The front end of a climbing robot's carrying handle joins two side tubes, 20 mm outside and 18 mm inside, with axes 182 mm apart. Taking the height of those axes as zero: two legs with M6 studs come up from below 64 mm off the centre line, in a cross line 26 mm ahead of the tubes' ends, with their shoulders at -10.5 mm, and nuts of 13 mm diameter clamp down at +10.5 mm; a camera boom's base rests at +10 mm on the same cross line and is held by two M4 screws 24 mm off centre, undone now and then. One end carries half of the laden robot when it is lifted, 80 N, outdoors. 60 a year.

Even with all 80 N on one tube, 27 mm outside its leg, the bar sees only 80 × 27 / 645 mm³ = 3.3 MPa. Nylon will do, and printing PA12 from powder makes bar, bends, spigots and seats in one piece.

The bar is 20 mm thick, like the tubes, with a 13 mm hollow, and turns into them through bends of 26 mm radius. Spigots 17.7 mm in diameter and 22 mm long are bonded into the tubes.

At each leg a solid column of 16 mm diameter fills the bar, so the nut squeezes solid nylon and not a hollow section. These columns close off the middle of the bar, so two 5 mm holes underneath let the powder out.

A flat pad, 14 × 66 mm, carries the boom's base. Its M4 threads are heat-set brass inserts in holes 8.5 mm deep, since bare nylon would wear.

CAD program (FreeCAD, mm):

```python
"""Handle front."""

import FreeCAD as App
import Part
from FreeCAD import Vector

SIDES = (-1, 1)  # left, right; the boom end (-x) is the front
CLEAR = {2.5: 2.9, 3: 3.4, 4: 4.5, 5: 5.5, 6: 6.6}
ARCH_Z = 171
NOTCH_Y = 35
HANDLE_X, HANDLE_Y, HANDLE_D, HANDLE_WALL = 178, 91, 20, 1
HANDLE_BEND, HANDLE_SPIGOT, HANDLE_BORE, ESCAPE_Y = 26, 22, 13, 48  # spigots in the side tubes; the ends are hollow, with holes for the powder
HANDLE_Z = ARCH_Z - HANDLE_D / 2
LEG_Y = 64
LEG_D = 16
HANDLE_BOLT_Y = 24

UP, DOWN = Vector(0, 0, 1), Vector(0, 0, -1)


def pegs(d, length, starts, way=UP):
    """Cylinders that run from each start along way."""
    return [Part.makeCylinder(d / 2, length, at, way) for at in starts]


HANDLE_TUBE_X, HANDLE_R = HANDLE_X - HANDLE_BEND, HANDLE_D / 2


def bent_bar(d, spigot_d):
    """A round bar with its two corners and a spigot at each end."""
    bend_y = HANDLE_Y - HANDLE_BEND
    bar = Part.makeCylinder(d / 2, 2 * bend_y, Vector(-HANDLE_X, -bend_y, 0), Vector(0, 1, 0))
    corners = []
    for s, turn in zip(SIDES, (180, 90)):
        corner = Part.makeTorus(HANDLE_BEND, d / 2, Vector(0, 0, 0), UP, 0, 360, 90)
        corner.Placement = App.Placement(Vector(-HANDLE_TUBE_X, s * bend_y, 0), App.Rotation(UP, turn))
        corners.append(corner)
    starts = [Vector(-HANDLE_TUBE_X, s * HANDLE_Y, 0) for s in SIDES]
    spigots = pegs(spigot_d, HANDLE_SPIGOT, starts, Vector(1, 0, 0))
    return bar.multiFuse(corners + spigots).removeSplitter()


def handle_end():
    """The bar and its two corners, about the height of the tubes' axes."""
    seats = [Vector(-HANDLE_X, s * LEG_Y, -HANDLE_R - 0.5) for s in SIDES]
    end = bent_bar(HANDLE_D, HANDLE_D - 2 * HANDLE_WALL - 0.3)
    end = end.cut(bent_bar(HANDLE_BORE, HANDLE_BORE))
    for hole in pegs(5, HANDLE_R + 1, [Vector(-HANDLE_X, s * ESCAPE_Y, 0) for s in SIDES], DOWN):
        end = end.cut(hole)
    end = end.multiFuse(pegs(LEG_D, HANDLE_D + 1, seats)).removeSplitter()
    for hole in pegs(CLEAR[6], HANDLE_D + 1, seats):
        end = end.cut(hole)
    return end


end = handle_end()

# pad under the boom base
pad_x, pad_y, pad_z = 14, 2 * NOTCH_Y - 4, ARCH_Z - HANDLE_Z
pad = Part.makeBox(pad_x, pad_y, pad_z, Vector(-HANDLE_X - pad_x / 2, -pad_y / 2, 0))
pad = pad.makeFillet(3, [e for e in pad.Edges if e.BoundBox.ZLength > pad_z / 2])
end = end.fuse(pad).removeSplitter()

# heat-set inserts M4
TIE_SCREWS = [Vector(-HANDLE_X, s * HANDLE_BOLT_Y, pad_z) for s in SIDES]
for hole in pegs(5, 8.5, TIE_SCREWS, DOWN):
    end = end.cut(hole)

result = end.removeSplitter()
Part.show(result)
```
